- Housing of a small spring unit on an aircraft's nose leg. The unit is pulled longer when the wheel meets a bump.
- Datum: the axis of its upper mounting pin; distances run down the unit.
- Pin: 3 mm, across a collar with 12.2 between its cheeks.
- At rest, the lower eye stops against the housing's end, 71 below the pin.
- An M4 rod leaves through that end. Its head, 7 in diameter, and a 10.35 piston hang inside; the head's top is 3.3 below the pin.
- Between piston and lower end sit a spring 10 in diameter and 53.4 long, a 0.8 washer, and a rubber buffer 9.2 in diameter and 5 long.
- The spring gives 28 to 195 N. Once it bottoms, a hard landing pulls with about 1300 N.
- Annual quantity: 150; outdoor use.

The collar allows 12.2 and the piston needs 10.35, so little is left for the wall. I use 12 mm bright bar, bored to 10.5, which leaves 0.75.

So thin a wall needs a strong alloy. At 1300 N the pin bears on 2 x 0.75 x 3 = 4.5 mm², or 289 MPa, and 7075-T6 can take that. The section beside the pin hole sees only 59 MPa. The hole is 3.1, so the unit can swing, and its centre is 6 from the open end to keep the pin from tearing out.

The tube is 77 long. The bore stops 3 short of the lower end, and this floor carries buffer, washer and spring. A 4.2 hole in it guides the rod. Everything loads from the open top, so there is no cap or thread to come loose. The rod's head stays 1.8 below the pin. The tube is turned, drilled along and across, and anodised.

CAD program (build123d, mm):

```python
"""Shock tube. z runs up from its lower end; the upper pin's axis, the brief's datum, is at z = 71."""

from build123d import *

PIN_D = 3
SHOCK_D = 12
SHOCK_EDGE = 0.3
SHOCK_ENDS = (6, -71)
SHOCK_BORE = 10.5
ROD_HOLE = 4.2
SHOCK_FLOOR = 3


def seat(at, normal, toward=(1, 0, 0)):
    """A place with z along the normal and x as near to toward as it can be."""
    normal, toward = Vector(normal).normalized(), Vector(toward)
    return Plane(at, x_dir=toward - normal * toward.dot(normal), z_dir=normal).location


def drills(holes):
    """What holes (place, diameter, depth) take away, going down from just above each place."""
    return [place * Pos(0, 0, -depth) * Solid.make_cylinder(diameter / 2, depth + 3) for place, diameter, depth in holes]


def turned(profile):
    """A piece from its half section, (radius, z)."""
    with BuildPart() as piece:
        with BuildSketch(Plane.XZ):
            Polygon(*profile, align=None)
        revolve(axis=Axis.Z)
    return piece.part


def bar_profile(steps, edge=0.5):
    """The outside of a turned piece from z = 0 upward, by steps (diameter, length), with both ends chamfered."""
    out, z = [], 0
    for diameter, length in steps:
        out += [(diameter / 2, z), (diameter / 2, z + length)]
        z += length
    return [(out[0][0] - edge, 0), (out[0][0], edge), *out[1:-1], (out[-1][0], z - edge), (out[-1][0] - edge, z)]


def cross_hole(z, diameter, outside):
    """A hole along y, right through a turned piece."""
    return seat((0, outside / 2, z), (0, 1, 0)), diameter, outside + 2


SHOCK_LONG = SHOCK_ENDS[0] - SHOCK_ENDS[1]
SHOCK_HOLE = cross_hole(-SHOCK_ENDS[1], PIN_D + 0.1, SHOCK_D)

inside = [(SHOCK_BORE / 2, SHOCK_LONG), (SHOCK_BORE / 2, SHOCK_FLOOR), (ROD_HOLE / 2, SHOCK_FLOOR), (ROD_HOLE / 2, 0)]
with BuildPart() as tube:
    add(turned([*bar_profile([(SHOCK_D, SHOCK_LONG)], SHOCK_EDGE), *inside]))
    add(drills([SHOCK_HOLE]), mode=Mode.SUBTRACT)

result = tube.part
```
